- The middle bone of a robot finger. Datum: the middle joint's axis; y to the back, z to the tip (mm).
- Middle joint: turns on a 2.5 hardened pin, in a gap 4.6 wide.
- Last joint at z = 24: turns on a 2 hardened pin, between fingertip cheeks 3.0 apart.
- Drive link: joined at y -7, z 4.5 by a 2.5 pin. It is 1.9 thick, its eye has a radius of 2.8, and it swings as the joint bends 90°.
- Two further links pass on either side, 3.45 from the centre plane. A 2 mm pin joins them on the palm side of the tongue, at y -5, z 26 in the straight finger; as the finger curls, it swings 80° about the last joint, toward the tongue.
- The fingertip's sensor lead, 1.2 thick, crosses from the back to the palm side between the tongue and one of these links.
- At the drive's peak the link pulls 390 N toward the knuckle, and the last joint's pin pushes with 109 N backward and 162 N down.
- The fingertip's pad can also be pushed sideways with 28 N, 17.5 beyond the last joint.
- Clean, dry room; 60 a year.

The drive's load lies in one plane, so a flat bone does, milled from 6061-T6. It is 4.5 mm wide in the middle joint's gap. From z = 14 it narrows to a 2.9 mm tongue that enters the fingertip.

A fin on the palm side reaches the drive link's pin. A round slot, 2 mm wide, takes the link and leaves 0.3 mm beyond its eye. That pin is pressed into the fin. At the two joints the bone turns on steel pins, so its holes are 3.5 and 3 mm, for bonded bronze bushes. The middle joint's pin carries about 567 N, or 567 / (2.5 × 4.5) = 50 MPa.

The tongue is most bent at its root, 10 mm below the last joint: 109 N × 10 mm on a section of about 2.9 × 4.3 mm gives some 120 MPa, half of the 240 MPa that 6061-T6 is sure to bear before it yields. The sideways push bends it there the thin way: 28 N × 27.5 mm on 4.3 × 2.9 mm gives some 130 MPa. If both come at once, the root's corners see about 250 MPa and may yield. So the alloy must change to 7075-T6, which bears over 400 MPa; the shape can stay. Two M1.6 threads in the fin's face can hold a shell.

The model, in CadQuery:

```python
"""Middle phalanx."""

import math
import cadquery as cq

PIN = 2
STOUT_PIN = 2.5
TIGHT = -0.02
STOUT_TIGHT = STOUT_PIN + TIGHT
BUSHED = 1  # the seat of a bronze bush is this much wider than its pin
SMALL = 1.6
SMALL_PITCH = 0.35
HALF = 12
FRONT = -12.7
BACK = 19
LENGTH = 24  # PIP to DIP
BAR_R = 2.2
ARM_R = 2.7
BLEND = 1.7
WIDE = 4.5
FORK = 2
FIN_PIN, FIN_EYE, FIN_SAW, FIN_SAW_D, FIN_Y = (-7, 4.5), 2.45, (-9.9, 1.2), 15, -6.5  # from the PIP
FIN_HOLES, FIN_HOLE_DEPTH = (4.8, 7.1), 2.5
TONGUE, TONGUE_Z = 2.9, 14  # where the middle phalanx narrows
NECK, NECK_R = (1.3, -5.5), 2  # from the DIP
BUSHED_EYE = 2.3


def plus(a, b):
    return (a[0] + b[0], a[1] + b[1])


def turned(p, degrees):
    c, s = math.cos(math.radians(degrees)), math.sin(math.radians(degrees))
    return (p[0] * c - p[1] * s, p[0] * s + p[1] * c)


def bearing_of(a, b):
    return math.degrees(math.atan2(b[1] - a[1], b[0] - a[0]))


def tangent(a, b, ra, rb, side):
    way = bearing_of(a, b) + side * math.degrees(math.acos((ra - rb) / math.dist(a, b)))
    return plus(a, turned((ra, 0), way)), plus(b, turned((rb, 0), way))


def crossing(a, b, c, d):
    """Where the line through a and b meets the line through c and d."""
    ux, uy = b[0] - a[0], b[1] - a[1]
    vx, vy = d[0] - c[0], d[1] - c[1]
    t = ((c[0] - a[0]) * vy - (c[1] - a[1]) * vx) / (ux * vy - uy * vx)
    return (a[0] + t * ux, a[1] + t * uy)


def pin_hole(at, d):
    return cq.Workplane("YZ").center(*at).circle(d / 2).extrude(HALF, both=True)


def tapped(at, along, d, pitch, depth):
    """A blind thread, with its core hole three pitches deeper."""
    core, bottom = d - pitch, depth + 3 * pitch
    return (
        cq.Workplane(cq.Plane(origin=at, xDir=along, normal=(1, 0, 0)))
        .polyline([
            (0, 0),
            (0, d / 2),
            (depth, d / 2),
            (depth, core / 2),
            (bottom, core / 2),
            (bottom + 0.3 * core, 0),
        ])
        .close()
        .revolve(360, (0, 0, 0), (1, 0, 0))
    )


pip = (0, 0)
dip = (0, LENGTH)
neck = plus(dip, NECK)
apex = (FIN_Y + 0.8, TONGUE_Z - 0.8)

# the straight sides between the eyes
back_low = tangent(pip, neck, ARM_R, NECK_R, -1)
back_high = tangent(neck, dip, NECK_R, BUSHED_EYE, -1)
front_low = tangent(pip, neck, ARM_R, NECK_R, 1)
front_high = tangent(neck, dip, NECK_R, BUSHED_EYE, 1)
fin_face = tangent(FIN_PIN, apex, FIN_EYE, 0.8, 1)
underside = tangent(pip, FIN_PIN, ARM_R, FIN_EYE, 1)
shoulder = crossing(*front_low, (0, TONGUE_Z), (apex[0], TONGUE_Z))

phalanx = (
    cq.Workplane("YZ")
    .moveTo(*back_low[0])
    .lineTo(*back_low[1])
    .tangentArcPoint(back_high[0], relative=False)
    .lineTo(*back_high[1])
    .tangentArcPoint(front_high[1], relative=False)
    .lineTo(*crossing(*front_low, *front_high))
    .lineTo(*shoulder)
    .lineTo(apex[0], TONGUE_Z)
    .tangentArcPoint(fin_face[1], relative=False)
    .lineTo(*fin_face[0])
    .tangentArcPoint(underside[1], relative=False)
    .lineTo(*underside[0])
    .tangentArcPoint(back_low[0], relative=False)
    .close()
    .extrude(WIDE / 2, both=True)
)

# the inside corner above the fin
phalanx = phalanx.edges(cq.selectors.NearestToPointSelector((0, *shoulder))).fillet(BLEND)

# the tongue
cheeks = (
    cq.Workplane("XY", origin=(0, 0, TONGUE_Z))
    .pushPoints([(s * (TONGUE + WIDE) / 2, 0) for s in (-1, 1)])
    .rect(WIDE, BACK - FRONT)
    .extrude(dip[1] + 2 * BAR_R - TONGUE_Z)
)
phalanx = phalanx.cut(cheeks)

# the fork sawn into the fin
saw = cq.Workplane("YZ").center(*FIN_SAW).circle(FIN_SAW_D / 2).extrude(FORK / 2, both=True)
phalanx = phalanx.cut(saw)

phalanx = (
    phalanx
    .cut(pin_hole(pip, STOUT_PIN + BUSHED))
    .cut(pin_hole(dip, PIN + BUSHED))
    .cut(pin_hole(FIN_PIN, STOUT_TIGHT))
)

# holes for the optional shell in the fin's face
way = bearing_of(*fin_face)
for s in FIN_HOLES:
    mouth = (0, *plus(fin_face[0], turned((s, 0), way)))
    along = (0, *turned((1, 0), way - 90))
    phalanx = phalanx.cut(tapped(mouth, along, SMALL, SMALL_PITCH, FIN_HOLE_DEPTH))

result = phalanx
```
